Design the part that carries all 88 key switches of a keyboard. Each switch snaps into a hole 15.5 mm along the row and 12.8 mm fore and aft, 1.1 to 1.3 mm thick at the edge.

Six rows, 19.05 mm apart, each 381 mm long and centred on the datum. Key widths from the rear, in 19.05 mm units:
- ten 2
- 2, sixteen 1, 2
- 2, 1.5, twelve 1, 1, 1.5, 2
- 2, 1.75, eleven 1, 2, 1.25, 2
- 1, 1.25, 2, ten 1, 2, three 1.25
- three 1, 1.75, 9, 1.75, three 1, 1.5

Keys of 2 units carry clips at ±11.5 mm from their middle, the 9-unit key at ±76.2 mm. A clip's two legs, 4.8 x 1.2 mm, grip the part between inner faces 8.3 mm apart fore and aft.

It fits a 391 x 134 mm recess, corners R6, under M3 threads at x = ±36, ±108, ±180, y = ±62. The 9-unit key takes 20 N. It shows between the caps. 500 a year.

Stainless 304 sheet, 1.2 mm thick, sits in the middle of the range that the switch latches accept, and is nearly three times as stiff as aluminium. Laser cutting gives square corners in all 88 switch holes with no punch to pay for. Blackening keeps the metal from shining between the caps.

The outline is 390 x 133 mm, which leaves 0.5 mm a side in the recess. The 3.6 mm screw holes let the plate shift a little before it is tightened.

Each clip leg gets a 5 x 2 mm hole. The metal between a pair is 8.38 mm wide, so legs 8.3 mm apart pinch it and the clip doesn't rattle. Beside a 2-unit key's switch hole this leaves a web of 1.25 mm, just more than the thickness, which is about as narrow as I want to cut.

The part in CadQuery (millimetres):

```python
"""Switch plate."""

import cadquery as cq

PITCH = 19.05
B = "black"
ROWS = [[2] * 10,
        [2, *[B] * 16, 2],
        [2, 1.5, *[B] * 12, 1, 1.5, 2],
        [2, 1.75, *[B] * 11, 2, 1.25, 2],
        [1, 1.25, 2, *[B] * 10, 2, 1.25, 1.25, 1.25],
        [1, 1, 1, 1.75, 9, 1.75, 1, 1, 1, 1.5]]
BAR = max(ROWS[-1])
FIELD_L, FIELD_W = sum(ROWS[0]) * PITCH, len(ROWS) * PITCH
POCKET_R = 6
REBATE_L, REBATE_W = 391, 134  # takes the plate and the bottom case's lip
PLATE_SCREW_PITCH, PLATE_SCREW_Y, PLATE_SCREWS_A_SIDE = 72, 62, 6
PLATE_L, PLATE_W, PLATE_T, PLATE_HOLE_D = REBATE_L - 1, REBATE_W - 1, 1.2, 3.6
CUTOUT = (15.5, 12.8)
STAB_X = {2: 11.5, BAR: 4 * PITCH}  # clips and inserts, from the key's middle
INSERT_T = 2
NECK_W = 5.2
BASE_W = 7.2
NECK_PLAY, END_PLAY = 0.4, 0.8  # in the collar: fore and aft against slewing, and along the key for its shrinkage
GUIDE = (NECK_W + NECK_PLAY, INSERT_T + END_PLAY)
COLLAR_WALL = 1
CLIP_T = GUIDE[1] + 2 * COLLAR_WALL
LEG_PLAY = 0.1
LEG_PINCH = 0.04
BARB = 0.45
LEG_Y = BASE_W / 2 + LEG_PLAY + BARB  # the legs' inner faces; their barbs pass the insert's base
LEG_HOLE = (CLIP_T + 2 * LEG_PLAY, 2)
LEG_HOLE_Y = LEG_Y + LEG_PINCH + LEG_HOLE[1] / 2  # the legs pinch the plate between their holes


def lay_out():
    """Every key in reading order, as its middle's x and y and its units."""
    keys = []
    for row, entries in enumerate(ROWS):
        right = 0
        for entry in entries:
            units = 1 if entry == B else entry
            right += units
            x, y = (right - units / 2) * PITCH - FIELD_L / 2, FIELD_W / 2 - (row + 0.5) * PITCH
            keys.append((x, y, units))
    return keys


KEYS = lay_out()
STAB_ENDS = [(x + side * STAB_X[units], y) for x, y, units in KEYS if units in STAB_X for side in (-1, 1)]
LEG_PLACES = [(x, y + side * LEG_HOLE_Y) for side in (-1, 1) for x, y in STAB_ENDS]

plate = (
    cq.Workplane("XY")
    .rect(PLATE_L, PLATE_W)
    .extrude(-PLATE_T)
    .edges("|Z")
    .fillet(POCKET_R)
    .pushPoints([(x, y) for x, y, units in KEYS])
    .rect(*CUTOUT)
    .cutBlind(-PLATE_T)
    .pushPoints(LEG_PLACES)
    .rect(*LEG_HOLE)
    .cutBlind(-PLATE_T)
    .rarray(PLATE_SCREW_PITCH, 2 * PLATE_SCREW_Y, PLATE_SCREWS_A_SIDE, 2)
    .circle(PLATE_HOLE_D / 2)
    .cutBlind(-PLATE_T)
)

result = plate
```
